A robot's harness rises through the middle of a greased gear reducer in its base. This part stays still and keeps grease and cables apart.

Heights are from the reducer's seat on the base, in mm:
- Base: a 58 H7 bore from −4 down to −16, under a recess 89 across and 4 deep.
- Reducer: its fixed carrier, bore 74, is screwed down at height 0 and has an 80 × 2 O-ring in its face.
- Input sleeve: bore 62, turns round this part from 30 to 91.
- Turret: lowered on from above. Its lip seal for a 58 shaft runs at 99 to 107, and its 60 hole ends at 123.
- Inside: a plastic liner, 49.8 outside, with a snap bead 51 across that sits 4 to 8 below this part's top.

The turret turns at up to 170°/s. Quantity: 2,000 a year.

A seal has to run on the outside and a liner has to snap into the inside, so I turn the tube in one piece from C45 hollow bar. It is 58 mm outside and 50 inside, from −12 up to 123.

The collar does the sealing below. It is 88 mm across and 4 thick, so it fills the recess and lies under the carrier's O-ring. Grease can then pass neither between carrier and collar nor down the bore. The carrier keeps the collar from rising but must not clamp it, as a proud collar would hold the carrier off its seat. So the collar has to end between flush and 0.1 mm below height 0, where the O-ring is still squeezed by 15%. The foot, turned to 58.05 mm, presses in, and holds and centres the tube.

Above, 2 mm stays free to the turning sleeve. Turning alone leaves a fine spiral that can pump grease past the seal's lip, so the band from 97 to 109 is then plunge-ground, to Ra 0.2 to 0.8 µm. The top tapers so that the seal's lip slides on as the turret comes down. A relaxed lip is itself a millimetre or more under 58, so with a short chamfer to 56.5 mm it can catch on the rim and fold. The taper therefore ends at 54 mm and runs over the last 4.5 mm, which is 24° to the axis. A groove 51.6 mm across, 4 to 8 mm below the top, takes the liner's bead and leaves 3.2 mm of wall, or 3.0 at its upper edge, where the taper has begun. Blackening is thin enough not to disturb the fits.

CAD program (CadQuery, mm):

```python
"""Cable tube."""

import cadquery as cq

TUBE_D, TUBE_BORE, TUBE_COLLAR = 58, 50, 88
TUBE_FOOT = -12
TUBE_TOP = 123
TUBE_LEAD_IN = (4, 4.5)  # for the seal's lip: so much smaller over such a length, which is 24 degrees
CABLE_TUBE = [(TUBE_BORE + 1.5, TUBE_FOOT), (TUBE_D - 1, TUBE_FOOT), (TUBE_D + 0.05, TUBE_FOOT + 1), (TUBE_D + 0.05, -4), (TUBE_COLLAR, -4), (TUBE_COLLAR, 0),
              (TUBE_D, 0), (TUBE_D, TUBE_TOP - TUBE_LEAD_IN[1]), (TUBE_D - TUBE_LEAD_IN[0], TUBE_TOP), (TUBE_BORE + 1.5, TUBE_TOP), (TUBE_BORE, TUBE_TOP - 2), (TUBE_BORE, TUBE_FOOT + 2)]  # diameter, height; plunge-ground from 97 to 109, where the seal runs
TUBE_GROOVE = (TUBE_BORE + 1.6, TUBE_TOP - 8, TUBE_TOP - 4)

floor, start, end = TUBE_GROOVE
groove = cq.Workplane("XY", origin=(0, 0, start)).circle(floor / 2).extrude(end - start)

tube = (
    cq.Workplane("XZ")
    .polyline([(d / 2, z) for d, z in CABLE_TUBE])
    .close()
    .revolve(360, (0, 0, 0), (0, 1, 0))
    .cut(groove)
)

result = tube
```
